In our sweeper the brush roller hangs on a swinging frame, and the frame's pivot needs a bearing at each end.

The frame ends in a steel tube, 16 mm outside, with its ends bored to 14.0 mm and 10 mm deep. Through it runs a fixed 10 mm stainless rod, held between two side plates. Measured from the tube's end face, the side plate is 23 mm away. The bearing must also keep the frame from wandering sideways by more than 1 mm in all.

It swings 9 degrees whenever the roller meets litter, many times an hour, in fine grit, and nobody will grease it. Reckon with 100 N on each end. 1,000 pieces a year.

Small swings, grit and no grease suit a plain plastic bearing. Acetal runs dry on stainless steel, and at 1,000 a year turning it from 18 mm rod is cheaper than paying for a mould.

A spigot 14.08 mm in diameter and 8 mm long presses into the 14.0 mm bore, with a 0.5 mm chamfer to start it. The 18 mm body outside bears on the tube's end face. It is 22.6 mm long, so it also serves as the spacer to the side plate: 0.4 mm is left at each end, 0.8 in all.

The bore is 10.2 mm and runs the full 30.6 mm. At 100 N the pressure is 100 / (10 × 30.6) = 0.33 MPa, which is very little for acetal. Spigot and bore are cut in one chucking, so that they run true.

The model, in CadQuery:

```python
"""Pivot bush."""

import cadquery as cq

CHEEK_Y = 244
TIE_Y = 221
BUSH_D = 18
BUSH_SPIGOT = (14.08, 8)
BUSH_BORE = 10.2
BUSH_L = CHEEK_Y - TIE_Y - 0.4


def turned(profile):
    """A body of revolution about z through (radius, z)."""
    return cq.Workplane("XZ").polyline(profile).close().revolve(360, (0, 0), (0, 1))


b, s, r = BUSH_BORE / 2, BUSH_SPIGOT[0] / 2, BUSH_D / 2

result = turned([(b, -BUSH_SPIGOT[1]), (s - 0.5, -BUSH_SPIGOT[1]), (s, 0.5 - BUSH_SPIGOT[1]), (s, 0), (r, 0), (r, BUSH_L), (b, BUSH_L)])
```
